A telescopic server rail has to reach rear rack posts at different depths. This bracket joins the rail's fixed member to the rear post. Distances are in mm, y from the front post's inner face, z from the server's side.

- The fixed member is 38.9 wide, its back lies at z 10 and it ends at y 533.
- Three M5 studs stand on its centre line at y 368, 440 and 512, with flange nuts 11.8 across.
- The rear post's inner face may be anywhere from y 570 to 780, set without steps.
- At the shortest setting another bracket fills the space up to y 115.5.
- The post has three holes at 15.875 pitch, on a line at z 17.55. M5 screws come from the rear aisle.
- Height at most 44.45; depth to z 30.
- Post load, along the height: up to 100 N near the shortest setting, 74 N at the longest.
- Indoors, with occasional condensation; 60,000 a year.

A single slot, 405 × 7.5 mm, slides over all three studs. It gives 222 mm of travel, from 570 to 792 mm, and the nuts clamp at any point. Side lips 39.4 mm apart straddle the 38.9 mm member, so the bracket stays straight while it is set.

At the longest setting the post is 280 mm beyond the last stud: 74 N × 280 mm = 20.7 Nm. The slot lies open for 258 mm past that stud and parts the web into two strips, each 16 × 1.5 mm. Each bends under half the load: 37 N × 258 mm / 2 = 4.8 Nm on 1.5 × 16² / 6 = 64 mm³, or 75 MPa. At the middle of the opening, 74 N × 151 mm = 11.2 Nm pulls one strip and pushes the other, 23.5 mm apart, with 475 N, which adds 20 MPa. That makes 95 MPa without the lips' help. DC01 yields at 140 MPa or more, so 1.5 mm is enough.

That sheet gives M5 under two turns of thread, so the holes are drawn into collars, 2.8 mm deep in all. The flange is 43.5 mm high, within one rack unit, and a second one of the same pattern closes the inner end. A progressive die makes the bracket, and zinc plating follows. Relief slots at the ends of the lips separate their bends from the flanges.

The model, in FreeCAD:

```python
"""Rear bracket. Here y counts from its inner end, which stands at the brief's y 115.5 at the shortest setting; z is the brief's."""

import FreeCAD as App
import Part
from FreeCAD import Vector

LENGTH, FLANGE_W, FLANGE_TOP = 570, 43.5, 24
RACK_PITCH, RACK_Z = 15.875, (465.1 - 430) / 2
RACK_THREAD, COLLAR_H = 5, 1.3  # drawn collars, in which M5 is formed over three and a half turns
THICK = 10
BRACKET_T, BRACKET_R, MEET = 1.5, 1, 115.5
BRACKET_TOP = THICK + BRACKET_T
LIP_X, LIP_Z, LIP_FROM, LIP_SHORT = 19.7, 2.5, 8, 19
LIP_CORNER, FLANGE_CORNER = 2, 1
RELIEF_W, RELIEF_X = 2, 17.5  # reliefs at the lips' ends reach past the bend
NOTCH_Y, NOTCH_Z = (11, 18.5), 6.5  # runs right through the lip's bend
PANE_W, PANE_Y, PANE_R = 19, (9, 24), 3
SLOT_W = 7.5
REAR_SLOT = (27.5, 432.5)
PIP_X, PIP_Y, PIP_D, PIP_H = 12.4, 40.5, 2.5, 0.8

X, Y, Z = Vector(1, 0, 0), Vector(0, 1, 0), Vector(0, 0, 1)

length = LENGTH - MEET
bend = BRACKET_R + BRACKET_T
lips = (LIP_FROM, length - LIP_SHORT)


def block(width, ys, zs):
    """Box centred on x = 0."""
    return Part.makeBox(width, ys[1] - ys[0], zs[1] - zs[0], Vector(-width / 2, ys[0], zs[0]))


def rounded(solid, radius, way, z):
    """Fillet the edges that run along way and have their middle at height z."""
    edges = [
        e
        for e in solid.Edges
        if abs(e.tangentAt(e.FirstParameter).dot(way)) > 0.99 and abs(e.CenterOfMass.z - z) < 0.01
    ]
    return solid.makeFillet(radius, edges)


def slot_between(a, b, width, height):
    """Upright slot with its end centres at a and b."""
    along = (b - a).normalize() * (width / 2)
    across = Vector(-along.y, along.x, 0)
    outline = [
        Part.LineSegment(a + across, b + across),
        Part.Arc(b + across, b + along, b - across),
        Part.LineSegment(b - across, a - across),
        Part.Arc(a - across, a - along, a + across),
    ]
    wire = Part.Wire([c.toShape() for c in outline])
    return Part.Face(wire).extrude(Vector(0, 0, height))


# the sheet with a flange turned up at each end
outer = block(FLANGE_W, (0, length), (THICK, FLANGE_TOP))
outer = rounded(outer, bend, X, THICK)
outer = rounded(outer, FLANGE_CORNER, Y, FLANGE_TOP)
inner = block(FLANGE_W, (BRACKET_T, length - BRACKET_T), (BRACKET_TOP, FLANGE_TOP))
inner = rounded(inner, BRACKET_R, X, BRACKET_TOP)
part = outer.cut(inner)

# between the reliefs the sheet is a channel, its lips turned down
middle = block(FLANGE_W, lips, (THICK, BRACKET_TOP))
outer = block(2 * (LIP_X + BRACKET_T), lips, (LIP_Z, BRACKET_TOP))
outer = rounded(outer, bend, Y, BRACKET_TOP)
outer = rounded(outer, LIP_CORNER, X, LIP_Z)
inner = block(2 * LIP_X, lips, (LIP_Z, THICK))
inner = rounded(inner, BRACKET_R, Y, THICK)
channel = outer.cut(inner)
part = part.cut(middle).fuse(channel)

# rack threads
rack_xs = (-RACK_PITCH, 0, RACK_PITCH)
collars = [
    Part.makeCylinder(
        (RACK_THREAD + BRACKET_T) / 2, BRACKET_T + COLLAR_H, Vector(x, y, RACK_Z), Vector(0, way, 0)
    )
    for y, way in ((0, 1), (length, -1))
    for x in rack_xs
]
threads = [Part.makeCylinder(RACK_THREAD / 2, length, Vector(x, 0, RACK_Z), Y) for x in rack_xs]
part = part.multiFuse(collars).cut(threads).removeSplitter()

# pane, slot, reliefs and notches
cut_h = BRACKET_TOP - NOTCH_Z
pane = block(PANE_W, PANE_Y, (NOTCH_Z, BRACKET_TOP))
pane = rounded(pane, PANE_R, Z, NOTCH_Z + cut_h / 2)
slot = slot_between(
    Vector(0, REAR_SLOT[0] + SLOT_W / 2, NOTCH_Z),
    Vector(0, REAR_SLOT[1] - SLOT_W / 2, NOTCH_Z),
    SLOT_W,
    cut_h,
)
reliefs = [
    slot_between(
        Vector(s * (RELIEF_X + RELIEF_W / 2), y, NOTCH_Z), Vector(s * FLANGE_W, y, NOTCH_Z), RELIEF_W, cut_h
    )
    for s in (-1, 1)
    for y in (lips[0] - RELIEF_W / 2, lips[1] + RELIEF_W / 2)
]
notch_w = FLANGE_W - 2 * (LIP_X - BRACKET_R)
notches = [
    Part.makeBox(
        notch_w, NOTCH_Y[1] - NOTCH_Y[0], cut_h, Vector(s * FLANGE_W / 2 - notch_w / 2, NOTCH_Y[0], NOTCH_Z)
    )
    for s in (-1, 1)
]
part = part.cut([pane, slot] + reliefs + notches)

# pips with walls at 45 degrees, pressed up from below; the diameter is that of their top
for x in (-PIP_X, PIP_X):
    pip = Part.makeCone(PIP_D / 2 + PIP_H, PIP_D / 2, PIP_H, Vector(x, PIP_Y, 0))
    part = part.fuse(pip.translated(Vector(0, 0, BRACKET_TOP)))
    part = part.cut(pip.translated(Vector(0, 0, THICK)))

result = part.removeSplitter()
Part.show(result)
```
